Three post insulators in a row carry the live contacts of a 10 kV switch. A crosspiece has to hold them on the switch's frame.

- Frame: two upright flat bars, 60 mm wide, centred 397 mm either side of the middle; the crosspiece lies on their front faces.
- Insulators: at the middle and 250 mm to each side, with their seats 40 mm in front of the bars. Foot 76 mm across, with a fixed M16 stud 14 mm long.
- The insulators screw in from the front and must be replaceable without reaching behind.
- Fault load: a 41 kA peak pushes each insulator along the row with about 0.5 kN, 200 mm above its seat.
- Dry, indoors, painted. 360 a year.

A channel, 80 x 40 x 6 mm, already has the right shape, so the piece is only sawn to length, drilled and tapped. It lies with its web to the front and its flange tips on the frame bars, which puts the seats 40 mm out.

The 80 mm web supports the whole 76 mm foot. Its 6 mm thickness takes three turns of M16 thread. The stud's last 8 mm hang free in the hollow behind, so no nut is needed and an insulator can be changed from the front.

At 834 mm long, the beam ends 10 mm short of each bar's outer edge. That leaves a ledge for the end weld. In a fault each insulator puts about 0.5 kN x 0.2 m = 100 Nm into the beam. The section modulus is about 4600 mm³, so the stress is near 22 MPa; the foot's width set the size, not strength.

The model, in FreeCAD:

```python
"""Insulator beam."""

import FreeCAD as App
import Part
from FreeCAD import Vector

SKIN = 2
HV_PITCH = 250
HV_POLES = (-HV_PITCH, 0, HV_PITCH)
SCREEN_X = 429
FRAME_W = 60
FRAME_X = SCREEN_X - SKIN - FRAME_W / 2
BEAM, BEAM_L = (80, 40, 6), 2 * FRAME_X + 40


def channel(size, length):
    """A channel along x with its back on z = 0 and its flanges toward -z."""
    back, flange, wall = size
    outer = Part.makeBox(length, back, flange, Vector(-length / 2, -back / 2, -flange))
    inner = Part.makeBox(length, back - 2 * wall, flange,
                         Vector(-length / 2, wall - back / 2, -flange - wall))
    return outer.cut(inner)


def drill(shape, diameter, spots, depth):
    holes = [Part.makeCylinder(diameter / 2, depth + 2, Vector(x, y, -depth - 1))
             for x, y in spots]
    return shape.cut(holes)


beam = channel(BEAM, BEAM_L)
beam = drill(beam, 16, [(x, 0) for x in HV_POLES], BEAM[2])

result = beam.removeSplitter()
Part.show(result)
```
